- A lid over an electronics bay in the deck of an outdoor electric craft. It also carries the charging inlet, which faces up.
- Datum: centre of the deck opening, which is 116 (x) × 96 (y) mm.
- Threads in the deck: M4 at (±66, 0) and (0, ±56).
- A 1 mm rubber seal lies between lid and deck.
- Charging inlet: body Ø60 passing down, square flange 76 on top, M4 screws at (±30, ±30). Its flange has its own seal. It carries 230 V mains and has an earth lead.
- A receiver's rim stands 76 from the centre, at one end of x.
- Load: about 100 N down when the charging plug is pushed in.
- Rain and dust; opened for service.
- Quantity: 60 a year.

This is a flat lid, so I laser-cut it from 3 mm 6061-T6 and paint it. At 146 × 126 mm it overlaps the opening by 15 mm all round. That gives the seal a full land with the screws inside it, and still leaves 3 mm to the receiver. The corners are rounded to 14 mm.

The inlet's body goes through a 61 mm hole. Its four screws need threads, and 3 mm of aluminium gives a poor M4 thread for a part that may be changed. I press nuts into 5.4 mm holes from below instead. They sit at ±30 mm, well inside the opening, so they clear the deck when the lid goes down. About 9 mm of metal remains between each nut hole and the inlet hole. The deck screws pass through 4.5 mm holes.

The lid is painted metal on a rubber seal, so without an earth connection a live wire that comes loose behind the inlet could put 230 V on it. A 4 mm hole at (48, 0) therefore takes a pressed M4 stud, thread down, with the paint kept off round it on the underside. The stud's centre is 10 mm outside the inlet's flange and 10 mm inside the opening, so its nut and ring terminal clear the deck. A 1.5 mm² lead joins the stud to the inlet's earth.

CAD program (build123d, mm):

```python
"""Inlet hatch. Its charge inlet faces the sky."""

from build123d import *

PLATE_T = 3
CLEAR = {3: 3.4, 4: 4.5, 5: 5.5, 6: 6.6, 8: 9.0}
CLINCH_HOLE = {3: 4.2, 4: 5.4, 5: 6.4}
HATCH = (146, 126)
HATCH_SCREW = (66, 56)
HATCH_R = 14
INLET_D = 60
INLET_SCREW = 30
STUD_HOLE, EARTH_X = 4, 48                      # a pressed M4 stud earths the lid
QUADRANTS = [(1, 1), (-1, 1), (-1, -1), (1, -1)]


def corners(x, y, about=(0, 0)):
    return [(about[0] + sx * x, about[1] + sy * y) for sx, sy in QUADRANTS]


def pair(x=0, y=0, about=(0, 0)):
    return [(about[0] + s * x, about[1] + s * y) for s in (1, -1)]


HATCH_SCREWS = [*pair(HATCH_SCREW[0]), *pair(y=HATCH_SCREW[1])]
INLET_SCREWS = corners(INLET_SCREW, INLET_SCREW)


def holes(points, d):
    """Round holes in the sketch that is being drawn."""
    with Locations(*points):
        Circle(d / 2, mode=Mode.SUBTRACT)


def flat(sketch, t):
    with BuildPart() as part:
        extrude(sketch, t)
    return part.part


def hatch_plan():
    with BuildSketch() as plan:
        RectangleRounded(*HATCH, HATCH_R)
        holes(HATCH_SCREWS, CLEAR[4])
    return plan.sketch


with BuildSketch() as plan:
    add(hatch_plan())
    holes([(0, 0)], INLET_D + 1)
    holes(INLET_SCREWS, CLINCH_HOLE[4])
    holes([(EARTH_X, 0)], STUD_HOLE)            # no paint round it on the underside

result = flat(plan.sketch, PLATE_T)
```
